The grease-filled chain case on our underwater head needs a seal between its edge and the flat end plate.

Origin at the upper shaft, x toward the screw's shaft at 183.75 mm. The case's wall is 2 mm thick; its outer face follows radii of 41 mm round the first shaft and 48 mm round the second, with straight sides. Screwed home, its edge stands 2 mm off the plate, and a metal post sets that gap. The plate reaches 2 mm beyond the wall.

A fixing tab, 18 mm wide, stands out from the wall toward (150.5, 68.9) and lies flat on the plate. On the opposite side a chain shoe's foot reaches out to 38.6 mm from the line of centres, from x = 38 to 146. The case is welded sheet, so its edge won't be perfectly flat. Depth is 7 m. 20 a year.

A welded sheet edge needs a soft seal that follows it under little force. I use closed-cell nitrile sponge, 3 mm thick, which the post lets the edge squeeze to 2 mm, or by a third. The ring's inner edge lies in the grease, and EPDM sponge would swell and soften in a mineral or PAO grease. Solid rubber would need far more clamping than a thin case can give.

The ring follows the wall and is 4.5 mm wide. It reaches 1 mm outside the wall's outer face, which stays on the plate, and 3.5 mm inside it. That gives 1.5 mm beyond the wall's inner face for misplacement, and stops just short of the shoe's foot.

At the tab, a notch 20 mm wide removes the outer millimetre, so the tab can lie flat while the ring stays whole. A knife plotter cuts it from self-adhesive sheet without a die at 20 a year, and the adhesive holds the ring during closing. It mustn't be laser cut: nitrile sponge mostly contains PVC, which gives off hydrogen chloride. At 7 m the water also compresses the cells; whether enough squeeze remains is to be tested.

CAD program (build123d, mm):

```python
"""Case gasket. Closed-cell nitrile sponge, drawn free; the post and the tab let the case's edge squeeze it by a third."""

import math
from build123d import *

def polar(length, angle, start=(0, 0)):
    return start[0] + length * math.cos(math.radians(angle)), start[1] + length * math.sin(math.radians(angle))


def angle_of(a, b):
    return math.degrees(math.atan2(b[1] - a[1], b[0] - a[0]))


SCREW_CHAIN = dict(pitch=12.7, roller=8.51, inside=7.75, over_inner=11.3, over_outer=14.5, pin=4.45, pin_length=17, height=11.8)  # ISO 606 08B-1, in the greased case
SCREW_SPROCKET = dict(teeth=15, width=7.2, tips=66.2, hub=45, length=28)
CASE_LINKS = 44
CASE_ANGLE = -53
SHOE_IN = 6
SHOE_RAMP = 45
CASE_CENTRES = (CASE_LINKS - SCREW_SPROCKET["teeth"]) / 2 * SCREW_CHAIN["pitch"] - SHOE_IN ** 2 / SHOE_RAMP / 2
CASE_R = (41, 48)
CASE_TAB = (35, 68)
SPONGE = 3
SPONGE_LANDS = (1, 3.5)


def around(*circles):
    """The face inside a band laid anticlockwise round circles (x, y, r); a negative r is a hollow, no r a sharp corner."""
    circles = [(*c, 0)[:3] for c in circles]
    ways = [math.atan2(b[1] - a[1], b[0] - a[0]) + math.asin(max(-1, min(1, (a[2] - b[2]) / math.dist(a[:2], b[:2])))) for a, b in zip(circles, circles[1:] + circles[:1])]

    def on(c, way):
        return Vector(c[0] + c[2] * math.sin(way), c[1] - c[2] * math.cos(way))

    edges = []
    for k, c in enumerate(circles):
        come, go = ways[k - 1], ways[k]
        if c[2]:
            turn = (go - come) % math.tau if c[2] > 0 else -((come - go) % math.tau)
            edges.append(Edge.make_three_point_arc(on(c, come), on(c, come + turn / 2), on(c, go)))
        end = on(circles[(k + 1) % len(circles)], go)
        if (end - on(c, go)).length > 1e-4:
            edges.append(Edge.make_line(on(c, go), end))
    return Face(Wire(edges))


def rounded(*corners):
    """An anticlockwise polygon; a third number rounds that corner."""
    circles = []
    for before, corner, after in zip(corners[-1:] + corners[:-1], corners, corners[1:] + corners[:1]):
        here, r = Vector(*corner[:2]), (*corner, 0)[2]
        a, b = (Vector(*before[:2]) - here).normalized(), (Vector(*after[:2]) - here).normalized()
        centre = here + (a + b) * (r / abs(a.cross(b).Z)) if r else here
        circles.append((centre.X, centre.Y, math.copysign(r, b.cross(a).Z)))
    return around(*circles)


def oblong(w, h, x=0, y=0, r=0):
    return rounded(*[(x + i * w / 2, y + j * h / 2, r) for i, j in ((-1, -1), (1, -1), (1, 1), (-1, 1))])


def pierced(face, *holes):
    return face.cut(*holes).faces()[0]


def cut_plate(face, t):
    with BuildPart() as plate:
        extrude(face, t, (0, 0, 1))
    return plate.part


CASE_SPREAD = math.degrees(math.asin((CASE_R[1] - CASE_R[0]) / CASE_CENTRES))


def case_outline(out=0):
    return around((0, 0, CASE_R[0] + out), (CASE_CENTRES, 0, CASE_R[1] + out))


TAB_ANGLE = angle_of((0, 0), CASE_TAB) - CASE_ANGLE
TAB_REACH, TAB_R = polar(math.hypot(*CASE_TAB), TAB_ANGLE - CASE_SPREAD)[1] - CASE_R[1], 9

notch = oblong(2 * TAB_R + 2, 2 * TAB_REACH).moved(Location((*polar(math.hypot(*CASE_TAB), TAB_ANGLE, (CASE_CENTRES, 0)), 0), (0, 0, CASE_SPREAD)))

result = cut_plate(pierced(case_outline(SPONGE_LANDS[0]), case_outline(-SPONGE_LANDS[1]), notch), SPONGE)
```
